- Covers the hole where a signal lead enters a motor's rear cap, and turns the lead to run forward along the body.
- Datum: centre of the 10.6 mm hole in the cap's flat pad; x runs forward, height is from the pad.
- Pad: 8.7 mm behind the hole and about 20 mm wide, with M2 threads at x = ±5.7 mm, 7 mm to each side.
- Gasket: 1 mm thick, to be held at 0.8 mm, with its corners open round the screws.
- From x = 8.5 mm forward, the motor body stands 0.2 mm above the pad.
- Lead: 6 mm. Its seal is 8.6 mm outside and 7.5 mm long.
- Gland nut: M12 x 1, 15.2 mm outside. Its 8.3 mm ram shortens the seal by 1 mm.
- Room: 25 mm high; another outlet starts at x = 29.5 mm.
- IP65, on a surface near 110 °C. 20,000 a year.

The gland nut sets the lead's height. The spout's axis is 8.6 mm above the pad, so the 15.2 mm nut clears the body by 0.8 mm.

The hood is moulded in PA6-GF30, which stands the heat. A plinth 7.6 mm high takes the screws, and a narrower back rises to 14.8 mm above the hood's underside, over the bending cores. Four feet, 0.8 mm high, meet the pad and fix the gasket's squeeze at 20%.

The spout ends in a cup that encloses the seal, so the rubber is pressed onto the lead. A 7 mm hole lets the lead through its floor.

A slide forms the spout and withdraws straight forward, which a moulded thread would prevent. The M12 x 1 thread is therefore cut afterwards, with a relief 1.5 mm wide for the tool to run out.

The model, in CadQuery:

```python
"""Encoder hood. z = 0 is its underside, 0.8 mm above the pad, which the feet reach; x = y = 0 is the centre of the cap's hole."""

import cadquery as cq

DRAFT = 1
LEAD_IN = 0.5
CLEAR = {2: 2.4, 3: 3.4, 4: 4.5}
GASKET_GAP = 0.8
FOOT_D, FOOT_ROOM_D = 4.2, 4.5
HOOD_L, HOOD_W, HOOD_STEP = 17, 19.6, 7.6
HOOD_TOP_W, HOOD_H = 13.4, 14.8
HOOD_R, HOOD_EDGE_R, HOOD_TOP_R = 2.5, 1, 2
HOOD_SCREWS = (11.4, 14)
SCALLOP_D = 4.6
HOOD_WALL, HOOD_ROOM_W, SEAL_LAND = 1.8, 7.4, 1.2
SPOUT_Z, SPOUT_COLLAR_D, SPOUT_COLLAR_X, SPOUT_COLLAR_END = 7.8, 13.4, 7.9, 10.7
SPOUT_D = 12
SPOUT_END = 15.5
SPOUT_RELIEF_D = 10.6
SPOUT_RELIEF_W = 1.5
SPOUT_BORE, CUP_D, CUP_END = 7, 10.4, 19.8  # the cup shuts the seal in, so that it can only swell onto the lead
GLAND_SEAL_D = 8.6
GLAND_SEAL_X = 12.5


def spout_section(*corners):
    """A solid revolved about the spout's axis, from corners (x, r)."""
    return (
        cq.Workplane("XZ", origin=(0, 0, SPOUT_Z))
        .polyline(corners)
        .close()
        .revolve(360, (0, 0, 0), (1, 0, 0))
    )


def drafted_block(start, end, wide, high, corner, edge):
    """A block with rounded corners that narrows upwards, its top edge rounded."""
    outline = cq.Sketch().rect(end - start, wide).vertices().fillet(corner)
    return (
        cq.Workplane("XY", origin=((start + end) / 2, 0, 0))
        .placeSketch(outline)
        .extrude(high, taper=DRAFT)
        .faces(">Z")
        .edges()
        .fillet(edge)
    )


def hood_shell(rear, front, *tiers):
    """A hood's outside, from tiers (width, height, radius of the edge): a low plinth that takes the screws, and a narrower back over the lead."""
    shell = cq.Workplane("XY")
    for wide, high, edge in tiers:
        shell = shell.union(drafted_block(rear, front, wide, high, HOOD_R, edge))
    return shell


def hood_room(*tiers):
    """A hood's inside, from pockets (start, end, width, height of the outside over it)."""
    room = cq.Workplane("XY")
    for start, end, wide, high in tiers:
        room = room.union(drafted_block(start, end, wide, high - HOOD_WALL, 1.2, 0.8))
    return room


def encoder_hood_room():
    end, wing = HOOD_L / 2 - HOOD_WALL, (HOOD_SCREWS[0] - FOOT_ROOM_D) / 2 - SEAL_LAND
    return hood_room((-end, end, HOOD_ROOM_W, HOOD_H), (-wing, wing, HOOD_W - 2 * HOOD_WALL, HOOD_STEP))


def screw_cones(bottom_r, top_r, height, z):
    """A cone at each of the hood's screws, standing on that z."""
    cone = cq.Solid.makeCone(bottom_r, top_r, height)
    return (
        cq.Workplane("XY", origin=(0, 0, z))
        .rarray(HOOD_SCREWS[0], HOOD_SCREWS[1], 2, 2)
        .eachpoint(lambda loc: cone.moved(loc), True)
    )


def encoder_hood_moulding():
    wall = HOOD_L / 2 - HOOD_WALL
    hood = hood_shell(-HOOD_L / 2, HOOD_L / 2, (HOOD_W, HOOD_STEP, HOOD_EDGE_R), (HOOD_TOP_W, HOOD_H, HOOD_TOP_R))
    hood = hood.cut(screw_cones(SCALLOP_D / 2, SCALLOP_D / 2 + 0.2, HOOD_H - HOOD_STEP, HOOD_STEP))
    # spout for the gland nut
    hood = hood.union(spout_section(
        (SPOUT_COLLAR_X, 0), (SPOUT_COLLAR_X, SPOUT_COLLAR_D / 2), (SPOUT_COLLAR_END, SPOUT_COLLAR_D / 2 - 0.05), (SPOUT_COLLAR_END, SPOUT_D / 2),
        (SPOUT_END - LEAD_IN, SPOUT_D / 2), (SPOUT_END, SPOUT_D / 2 - LEAD_IN), (SPOUT_END, CUP_D / 2 + 0.05), (CUP_END, CUP_D / 2), (CUP_END, 0)))
    hood = hood.cut(encoder_hood_room())
    hood = hood.cut(spout_section(
        (wall - 2, 0), (wall - 2, SPOUT_BORE / 2 - 0.1), (GLAND_SEAL_X, SPOUT_BORE / 2), (GLAND_SEAL_X, GLAND_SEAL_D / 2 - 0.1),
        (CUP_END, GLAND_SEAL_D / 2 - 0.02), (CUP_END, 0)))
    hood = hood.union(screw_cones(FOOT_D / 2 - 0.02, FOOT_D / 2, GASKET_GAP, -GASKET_GAP))
    return hood.cut(screw_cones(CLEAR[2] / 2, CLEAR[2] / 2 - 0.08, HOOD_STEP + GASKET_GAP, -GASKET_GAP))


relief = (
    cq.Workplane("YZ", origin=(SPOUT_COLLAR_END, 0, SPOUT_Z))
    .circle(SPOUT_COLLAR_D / 2)
    .circle(SPOUT_RELIEF_D / 2)
    .extrude(SPOUT_RELIEF_W)
)

result = encoder_hood_moulding().cut(relief)  # run-out of the thread, which is cut rather than moulded
```
